We need the fixed half of a drone's folding arm joint. Origin: middle of its outer face; x outward, y across, z up, in mm.

It fills the gap between two plates at z ±24, whose ears are 56 wide; the hub's body starts at x −37. M4 screws pass at (0, −20), (−5.5, 22) and (−31.2, ±22), into 5.9 bushes standing 3.7 above the lower plate. Aluminium tubes, 5.3 outside, surround all but the first.

The arm turns 132.5° about (0, −20) on a 5.95 sleeve whose top 6.7 is 7.95 across. Its barrel is 36.5 tall, 14.8 across, and pressed down with 650 N. Open, the arm lies flat on x = 0, over y −11 to 28 and z ±23.7, drawn in by an M4 screw at y 32.5, z 0. A 7 mm cable loom passes through the middle. Thrust is 29.4 N upward at x 250. Make 400 a year.

Thrust gives 29.4 x 0.25 = 7.4 N m, which presses the arm's top edge on this block with about 320 N. The face therefore has ribs 5 mm deep at top and bottom, and a 1 mm roof leads the push back to all four screws.

Sintered PA12 makes the hollow shape without tooling. Most walls are 1 to 1.4 mm thick, and the block is open below and behind so that powder falls out. It is built with the bores upright, and a jig reams both hinge lugs in line, 6 mm below and 8 mm above. The lugs are 5.5 mm thick, with a recess of 7.7 mm radius between them for the barrel.

Three 5.2 mm holes grip the aluminium tubes, which keep the screws' force off the nylon. The lock's brass insert goes in from behind against a shoulder, so tightening pulls it home and not out. A 32 x 38 mm window with 8 mm corners lets the loom slide without a sharp corner.

CAD program (build123d, mm):

```python
"""Hinge block."""

import math
from build123d import *

M4_INSERT = 5
LEAD_IN = 0.5
SKIN = 1.0  # wall of the hollow printed pieces
RIB = 1.2
GAP = 48
PLATE_T = 1.5
EAR_W = 56
BUSH_LEN = 6.2
BUSH_LEAD = 0.3
BUSH_HEAD_T = 1
BUSH_STAND = BUSH_LEN - BUSH_HEAD_T - PLATE_T
LIMITER_HOLE = 5.2
SILL_H = 4
BLOCK_LEN, BLOCK_R, BLOCK_WALL = 36, 4, 1.4
PIVOT = (0, -20)
BLOCK_SCREWS = [(-5.5, 22), (-31.2, 22), (-31.2, -22)]
EYE_D, EYE_H, BLOCK_MOUTH, FACE_RIB = 8.6, 6, 43, 5
BLOCK_ROOF_NOTCH = 30
FACE_WINDOW, FACE_WINDOW_Y, FACE_WINDOW_R = (32, 38), 5, 8  # the loom slides through it, far from any edge that closes
PANEL_H, PANEL_DEPTH = 38, 2
LOCK_PANEL, BRACE_PANEL, BRACE_W, LOCK_PAD_R = (-27, -5), (-29, -13), 2, 14
HINGE_LUG_T = 5.5
HINGE_PLAY = 0.3
BARREL_R = 6
HINGE_BORE = 6
HINGE_HEAD = 8
KNUCKLE = GAP / 2 - HINGE_LUG_T
CUP_R = 7.4
LOCK_Y = 32.5
LOCK_R = 5.5
LOCK_ROOT = 15
LOCK_LEN = 10
LOCK_INSERT_AT, LOCK_WAY = -2, 4.5
HANGING = (Align.CENTER, Align.CENTER, Align.MAX)
FLIP = Rot(180, 0, 0)


def span(x0, x1, y0, y1, mode=Mode.ADD):
    """A rectangle between these limits, in the open sketch."""
    with Locations(((x0 + x1) / 2, (y0 + y1) / 2)):
        Rectangle(abs(x1 - x0), abs(y1 - y0), mode=mode)


def corners(sketch, points):
    return [sketch.vertices().sort_by_distance((*p, 0))[0] for p in points]


def holes(points, d):
    with Locations(*points):
        Circle(d / 2, mode=Mode.SUBTRACT)


def lock_lug(root, length):
    """Runs along x from the outer face, where its edge is broken."""
    with BuildPart() as lug:
        with BuildSketch(Plane.YZ):
            with Locations((LOCK_Y, 0)):
                Circle(LOCK_R)
            side = [(EAR_W / 2 - root, LOCK_ROOT / 2), (EAR_W / 2, LOCK_ROOT / 2), (EAR_W / 2 + 2, LOCK_R), (LOCK_Y, LOCK_R)]
            Polygon(*[(y, -z) for y, z in side], *side[::-1], align=None)
        extrude(amount=length)
        chamfer(lug.faces().sort_by_distance((0, LOCK_Y, 0))[0].edges(), LEAD_IN)
    return lug.part


half, recess = EAR_W / 2, EAR_W / 2 + PIVOT[1]
inside = half - PANEL_DEPTH - SKIN
with BuildPart() as block:
    with BuildSketch() as plan:
        span(-BLOCK_LEN, 0, -half, half)
        span(0, BARREL_R, -half, PIVOT[1])
        with Locations(PIVOT):
            Circle(BARREL_R)
        fillet(corners(plan, [(-BLOCK_LEN, -half), (-BLOCK_LEN, half), (BARREL_R, -half)]), BLOCK_R)
    extrude(amount=GAP / 2, both=True)
    # Hollow, open below and behind; an eye at each end holds an aluminium tube
    with BuildSketch():
        span(-BLOCK_LEN, -BLOCK_WALL, -BLOCK_MOUTH / 2, BLOCK_MOUTH / 2)
        span(BLOCK_SCREWS[1][0], -BLOCK_WALL, -inside, inside)
        span(-recess - SKIN, 0, -half, PIVOT[1], Mode.SUBTRACT)
        holes([PIVOT], 2 * (CUP_R + HINGE_PLAY + RIB))
    extrude(amount=GAP / 2, both=True, mode=Mode.SUBTRACT)
    with BuildSketch(Plane.XY.offset(-GAP / 2), Plane.XY.offset(PANEL_H / 2 + SKIN)):
        span(BLOCK_SCREWS[1][0] + EYE_D / 2, BLOCK_SCREWS[0][0] - EYE_D / 2, 0, half - BLOCK_WALL)
        span(BLOCK_SCREWS[1][0] + EYE_D / 2, BRACE_PANEL[1], BLOCK_WALL - half, PIVOT[1])
    extrude(amount=(GAP - PANEL_H) / 2 - SKIN, mode=Mode.SUBTRACT)
    with BuildSketch() as pillars:
        span(BLOCK_WALL - BLOCK_LEN, BRACE_PANEL[0] - SKIN, BLOCK_WALL - half, 0)
        span(BLOCK_WALL - BLOCK_LEN, LOCK_PANEL[0] - SKIN, 0, half - BLOCK_WALL)
        span(BRACE_PANEL[1] + SKIN, -recess - SKIN, BLOCK_WALL - half, PIVOT[1])
        fillet(pillars.vertices().group_by(Axis.X)[0], BLOCK_R - BLOCK_WALL)
    extrude(amount=GAP / 2 - EYE_H, both=True, mode=Mode.SUBTRACT)
    with BuildSketch(Plane.XY.offset(-GAP / 2), Plane.XY.offset(GAP / 2 - EYE_H)):
        with Locations(*BLOCK_SCREWS):
            Circle(EYE_D / 2)
    extrude(amount=EYE_H)
    with BuildSketch(Plane.XY.offset(-GAP / 2), Plane.XY.offset(GAP / 2 - SILL_H / 2)):
        span(-FACE_RIB, 0, PIVOT[1], inside)  # the arm's edge bears here under thrust
    extrude(amount=SILL_H / 2)
    with BuildSketch(Plane.XY.offset(GAP / 2)):  # a roof leads the arm's push to all four screws
        span(BLOCK_SCREWS[1][0], 0, BLOCK_WALL - half, half - BLOCK_WALL)
        holes([(BLOCK_SCREWS[1][0], 0)], BLOCK_ROOF_NOTCH)
    extrude(amount=-SKIN)
    # Recess for the arm's barrel
    with BuildSketch():
        span(-CUP_R - HINGE_PLAY, BARREL_R, -half, PIVOT[1])
        with Locations(PIVOT):
            Circle(CUP_R + HINGE_PLAY)
    extrude(amount=KNUCKLE, both=True, mode=Mode.SUBTRACT)
    with BuildSketch(Plane.XZ.offset(half)):
        span(*BRACE_PANEL, -PANEL_H / 2, PANEL_H / 2)
        slope = math.degrees(math.atan2(PANEL_H, BRACE_PANEL[1] - BRACE_PANEL[0] - BRACE_W))
        with Locations((sum(BRACE_PANEL) / 2, 0)):
            for way in (-1, 1):
                Rectangle(GAP, BRACE_W, rotation=way * slope, mode=Mode.SUBTRACT)
    extrude(amount=-PANEL_DEPTH, mode=Mode.SUBTRACT)
    with BuildSketch(Plane.XZ.offset(-half)):
        span(*LOCK_PANEL, -PANEL_H / 2, PANEL_H / 2)
        Circle(LOCK_PAD_R, mode=Mode.SUBTRACT)
    extrude(amount=PANEL_DEPTH, mode=Mode.SUBTRACT)
    add(lock_lug(PANEL_DEPTH, -LOCK_LEN))
    with BuildSketch(Plane.YZ):
        with Locations((FACE_WINDOW_Y, 0)):
            RectangleRounded(*FACE_WINDOW, FACE_WINDOW_R)
    extrude(amount=-BLOCK_WALL, mode=Mode.SUBTRACT)
    # The lock's insert goes in from behind, and is drawn against a shoulder
    with Locations(Plane.YZ * Pos(LOCK_Y, 0)):
        Cylinder(LOCK_WAY / 2, LOCK_LEN, align=HANGING, mode=Mode.SUBTRACT)
        Cone(LOCK_WAY / 2, LOCK_WAY / 2 + LEAD_IN, LEAD_IN, align=HANGING, mode=Mode.SUBTRACT)
        with Locations((0, 0, LOCK_INSERT_AT)):
            Cylinder(M4_INSERT / 2, LOCK_LEN + LOCK_INSERT_AT, align=HANGING, mode=Mode.SUBTRACT)
    for places, bore in ((BLOCK_SCREWS, LIMITER_HOLE), ([PIVOT], HINGE_HEAD)):
        with Locations(*[(x, y, GAP / 2) for x, y in places]):
            CounterSinkHole(bore / 2, bore / 2 + BUSH_LEAD, GAP - HINGE_LUG_T if bore == HINGE_HEAD else GAP, 90)
    for places, depth in ((BLOCK_SCREWS, BUSH_STAND + HINGE_PLAY), ([PIVOT], HINGE_LUG_T)):
        with Locations(*[Pos(x, y, -GAP / 2) * FLIP for x, y in places]):
            CounterSinkHole(HINGE_BORE / 2, HINGE_BORE / 2 + BUSH_LEAD, depth, 90)

result = block.part
```
